A fine-focus reducer has three equal gear stages, each slowing the motion by about 2.5. One wheel design serves all three.
- Mating pinion: steel, 15 teeth, module 0.5, 20° pressure angle, profile shift +0.2, 3.9 mm wide
- Centre distance: 13.25 mm
- Each wheel is fixed for good on a knurled steel spigot, 5.03 mm in diameter and 3 mm long, and must not stand past its end
- The reducer turns inside a knob, so no wheel may reach more than 23.5 mm from the main axis when centred 13.25 mm off it
- Worst torque, on the slowest wheel: 1.03 N m
- Hand speed, greased, with little backlash
- 9,000 a year

The centre distance gives the tooth count: 2 x 13.25 / 0.5 = 53, less the pinion's 15, makes 38. The ratio is 38 / 15 = 2.53. The pinion's shift of +0.2 keeps its few teeth from being undercut, so the wheel takes -0.2 and the centre distance stays standard.

The tip circle is 19.8 mm, so the wheel reaches 13.25 + 9.9 = 23.15 mm and clears the knob.

It is 3 mm thick, the full length of the spigot. At 1.03 N m the tooth force is 108 N, and with a form factor of 0.4 the root stress is 108 / (3 x 0.5 x 0.4) = 180 MPa. That is safe in C360 brass, which cuts cleanly and runs well against steel.

Blanks are turned with a reamed 5 mm bore and the teeth are hobbed. The knurl bites into the brass and carries the torque without a key.

CAD program (FreeCAD, mm):

```python
"""Reducer wheel."""

from math import acos, cos, degrees, pi, radians, sin, tan
import FreeCAD as App
import Part
from FreeCAD import Vector

module = 0.5
backlash = 0.04
wheel_teeth = 38
shift = 0.2
wheel_t = 3
spigot_d = 5


def polar(r, angle):
    return Vector(r * cos(radians(angle)), r * sin(radians(angle)), 0)


def gear(teeth, x, module=module):
    """Involute spur outline with profile shift x; a tooth lies on +x."""
    pitch_r, angle = module * teeth / 2, radians(20)
    base_r, root_r, tip_r = pitch_r * cos(angle), pitch_r - module * (1.25 - x), pitch_r + module * (1 + x)
    half = (module * (pi / 2 + 2 * x * tan(angle)) - backlash) / (2 * pitch_r) + tan(angle) - angle
    flank = [(r, degrees(half - tan(acos(base_r / r)) + acos(base_r / r))) for r in (base_r, (base_r + tip_r) / 2, tip_r)]
    foot = flank[0][1]
    step = 360 / teeth
    curves = []
    for i in range(teeth):
        a = i * step
        rise = [polar(r, a - t) for r, t in flank]
        fall = [polar(r, a + t) for r, t in reversed(flank)]
        root = polar(root_r, a + foot)
        curves += [
            Part.LineSegment(polar(root_r, a - foot), rise[0]),
            Part.Arc(*rise),
            Part.LineSegment(rise[2], fall[0]),
            Part.Arc(*fall),
            Part.LineSegment(fall[2], root),
            Part.Arc(root, polar(root_r, a + step / 2), polar(root_r, a + step - foot)),
        ]
    return Part.Face(Part.Wire([c.toShape() for c in curves]))


wheel = gear(wheel_teeth, -shift).extrude(Vector(0, 0, wheel_t))
result = wheel.cut(Part.makeCylinder(spigot_d / 2, wheel_t))
Part.show(result)
```
